Outer wall for the lower rear of a yard carrier. Heights from the ground, x and y from its centre.

- Outer face: x = ±1700, straight rear at y = 2875, skirt line 335 mm. The cap above starts at 1110 mm.
- Side panels end at y = 2389 up to 765 mm, then lean forward to y = 2187 at 1104 mm.
- Two scanners inside look out rearward and sideways through windows from 1012 to 1090 mm. They are removed through service doors, 530 x 366 mm, at x = ±1290, 665 mm.
- Lamps with 118 x 58 mm lenses at x = ±820, 700 mm; M6 screws 80 mm to each side.
- A 22 mm recovery socket at x = 0, 700 mm.
- Stop-button wells, 125 mm inside, in both sides at y = 2370, 975 mm.
- Contact edge: M6 at x = ±400 and ±1150, 365 mm, with its lead at x = 0. Bumper leads at the sides, y = 2560, 365 mm.
- M8 frame screws at y = 2250, 1078 mm and y = 2418, 422 mm.

Rain and knocks. 12 a year.

Almost everything here is an opening, and a laser cuts them all in one flat blank. It is 4 mm S235, then rolled round two 100 mm corners, so the rear and both sides are one piece.

The scanner windows set the upper edge. Across the rear and round the corners it stops at 1010 mm, 2 mm below the windows. Ahead of y = 2510 the sides go up to 1104 mm, 6 mm under the cap, because the upper frame screws are there. The front edges follow the leaning side panels with the same 6 mm seam, measured level; square to the leaning edges it is 5.2 mm.

The door openings are 550 x 386 mm, 10 mm larger than the doors all round. Their outer edges end 35 mm before the corner bend, so they stay on flat sheet. The lamp windows are 120 x 60 mm, the socket hole 22.5 mm and the lead holes 14 mm.

The model, in FreeCAD:

```python
"""Tail skin, drawn with its rear at -y: a half turn about z brings it to the brief's place. Its bow is 0, as the rear is straight."""

from math import sqrt

import FreeCAD as App
import Part
from FreeCAD import Vector

HALF_W, SKIRT_Z = 1700, 335
SKIN = 4
SEAM = 6
CORNER_R = 100
TAIL_TIP = 2875
END_SEAM_Y = 2190
KINK_Y = 2392
FASCIA_Z = 765
CAP_Z = 1110
TAIL_Z = 1010
RECESS_Y = 2510
SKIN_X = HALF_W - SKIN
DOOR_W = 550
DOOR_H = 386
LAMP_WINDOW, LAMP_SCREWS = (120, 60), [(-80, 0), (80, 0)]
TAIL_LAMPS, RECOVERY_Z = [(-820, 700), (820, 700)], 700
TAIL_DOORS = [(1290, 665), (-1290, 665)]  # a rear scanner is unscrewed, lowered and taken out through the door beside it
STOP_Y = 2370
STOP_Z = 975
WELL_D = 125
PANEL_HOLE = 22.5
CORNER_LEAD_Y, LEAD_HOLE = 2560, 14
EDGE_SCREW_Z = 365
EDGE_SCREW_XS = (-1150, -400, 400, 1150)
LOW_SCREW_Z = 422
END_LOW_SCREW = (2418, LOW_SCREW_Z)
TAIL_HIGH_SCREW = (2250, 1078)
CLEAR = {3: 3.4, 4: 4.5, 5: 5.5, 6: 6.6, 8: 9, 10: 11, 12: 13.5, 16: 17.5, 20: 22, 24: 26}


def plan(inset, back):
    """Plan of the tail, inset from its skin and cut off at y = -back: side, corner, rear."""
    x, r = HALF_W - CORNER_R, CORNER_R - inset
    y = CORNER_R - TAIL_TIP
    m = r * sqrt(0.5)
    a, b = Vector(-x - r, -back, SKIRT_Z - 1), Vector(-x - r, y, SKIRT_Z - 1)
    c, d = Vector(-x, y - r, SKIRT_Z - 1), Vector(x, y - r, SKIRT_Z - 1)
    e, f = Vector(x + r, y, SKIRT_Z - 1), Vector(x + r, -back, SKIRT_Z - 1)
    curves = [
        Part.LineSegment(a, b),
        Part.Arc(b, Vector(-x - m, y - m, SKIRT_Z - 1), c),
        Part.LineSegment(c, d),
        Part.Arc(d, Vector(x + m, y - m, SKIRT_Z - 1), e),
        Part.LineSegment(e, f),
        Part.LineSegment(f, a),
    ]
    return Part.Face(Part.Wire([curve.toShape() for curve in curves]))


def flank_holes(y, z, d):
    """A hole through each side wall."""
    return [Part.makeCylinder(d / 2, SKIN + 1, Vector(x - 0.5, y, z), Vector(1, 0, 0)) for x in (-HALF_W, SKIN_X)]


def rear_hole(x, z, d):
    """A hole through the rear wall."""
    return Part.makeCylinder(d / 2, SKIN + 1, Vector(x, -TAIL_TIP - 0.5, z), Vector(0, 1, 0))


def rear_window(x, z, width, height, radius):
    """A rounded opening through the rear wall, centred on x and z."""
    box = Part.makeBox(width, SKIN + 2, height, Vector(x - width / 2, -TAIL_TIP - 1, z - height / 2))
    return box.makeFillet(radius, [e for e in box.Edges if e.BoundBox.YLength > 1])


# A wall rolled round the end, from seam to seam
height = CAP_Z - SEAM - SKIRT_Z + 2
wall = plan(0, END_SEAM_Y).extrude(Vector(0, 0, height))
wall = wall.cut(plan(SKIN, END_SEAM_Y - 1).extrude(Vector(0, 0, height)))

# Side view, as (y, z): the kinked seam from the top down, then the skirt, the rear and the recess
side = [
    (-END_SEAM_Y - SEAM / 2, CAP_Z - SEAM),
    (-KINK_Y - SEAM / 2, FASCIA_Z),
    (-KINK_Y - SEAM / 2, SKIRT_Z),
    (-TAIL_TIP - 1, SKIRT_Z),
    (-TAIL_TIP - 1, TAIL_Z),
    (-RECESS_Y, TAIL_Z),
    (-RECESS_Y, CAP_Z - SEAM),
]
points = [Vector(-HALF_W - 1, y, z) for y, z in side]
profile = Part.Face(Part.makePolygon(points + points[:1]))
piece = wall.common(profile.extrude(Vector(2 * (HALF_W + 1), 0, 0)))

cuts = []
for y, z in (TAIL_HIGH_SCREW, END_LOW_SCREW):
    cuts += flank_holes(-y, z, CLEAR[8])
cuts += flank_holes(-CORNER_LEAD_Y, EDGE_SCREW_Z, LEAD_HOLE)
cuts += flank_holes(-STOP_Y, STOP_Z, WELL_D)

for x, z in TAIL_LAMPS:
    cuts.append(rear_window(x, z, LAMP_WINDOW[0], LAMP_WINDOW[1], 15))
    cuts += [rear_hole(x + dx, z + dz, CLEAR[6]) for dx, dz in LAMP_SCREWS]
cuts += [rear_hole(x, EDGE_SCREW_Z, CLEAR[6]) for x in EDGE_SCREW_XS]
cuts.append(rear_hole(0, EDGE_SCREW_Z, LEAD_HOLE))
cuts.append(rear_hole(0, RECOVERY_Z, PANEL_HOLE))
cuts += [rear_window(x, z, DOOR_W, DOOR_H, 8) for x, z in TAIL_DOORS]

result = piece.cut(cuts)
Part.show(result)
```
